When power fails, a pin catches the spokes of a steel wheel on a robot's motor shaft. The wheel must then slip on the shaft and not jerk the gear. It is gripped between two equal washers, which are the part wanted here.

- Slip torque of the pair: between 0.32 and 0.65 N m, dry.
- A wave spring, 27 mm across, presses the stack with 110 N.
- The wheel is hard spring steel with a 19.2 mm bore.
- The shaft is 18.96 mm across with two flats 17.4 mm apart. The washers must turn with it and slide freely along it.
- Each washer has 1.5 mm of length on the shaft.
- A solenoid stands 15.5 mm from the axis.
- 4,800 a year, two to each motor.

The washer has to rub dry on hard steel without seizing, so it is phosphor bronze, laser cut from hard strip 1.5 mm thick. The strip's own faces are the friction faces, and nothing needs machining.

The outside diameter sets the torque. At 29 mm, against the wheel's 19.2 mm bore, the mean friction radius is 12.2 mm. Two faces at a friction of 0.2 give 2 × 0.2 × 110 × 12.2 = 537 N mm, or 0.54 N m, inside the band. The pressure is only 110 / 371 = 0.3 MPa. The rim stays 1 mm clear of the solenoid and covers the whole spring.

The bore is 19.1 mm with two flats 17.54 mm apart. That leaves 0.14 mm over the shaft both ways, enough to slide under the spring while the flats still drive. Both washers are the same piece and fit either way round.

CAD program (FreeCAD, mm):

```python
"""Small clutch washer."""

import math

import FreeCAD as App
import Part
from FreeCAD import Vector

FIT = 0.04
FLAT = 0.8  # depth of the flats on the motor shaft
CLUTCH_T = 1.5


class Size:
    """Sizes of the robot's joint. The washer takes only clutch_d, its outside diameter, and land_d, the shaft's nominal diameter; it lies on z = 0, round the Z axis."""

    def __init__(self, land_d, clutch_d):
        self.land_d = land_d
        self.clutch_d = clutch_d


SMALL = Size(land_d=19, clutch_d=29)


def round_bar(diameter, start, end):
    return Part.makeCylinder(diameter / 2, end - start, Vector(0, 0, start))


def flatted_bore(diameter, z):
    r = diameter / 2
    x = (diameter - 2 * FLAT + FIT) / 2
    y = math.sqrt(r**2 - x**2)
    a, b = Vector(x, y, z), Vector(-x, y, z)
    c, d = Vector(-x, -y, z), Vector(x, -y, z)
    edges = [
        Part.Arc(a, Vector(0, r, z), b).toShape(),
        Part.LineSegment(b, c).toShape(),
        Part.Arc(c, Vector(0, -r, z), d).toShape(),
        Part.LineSegment(d, a).toShape(),
    ]
    return Part.Face(Part.Wire(edges))


s = SMALL

washer = round_bar(s.clutch_d, 0, CLUTCH_T)
washer = washer.cut(flatted_bore(s.land_d + 0.1, 0).extrude(Vector(0, 0, CLUTCH_T)))

result = washer
Part.show(result)
```
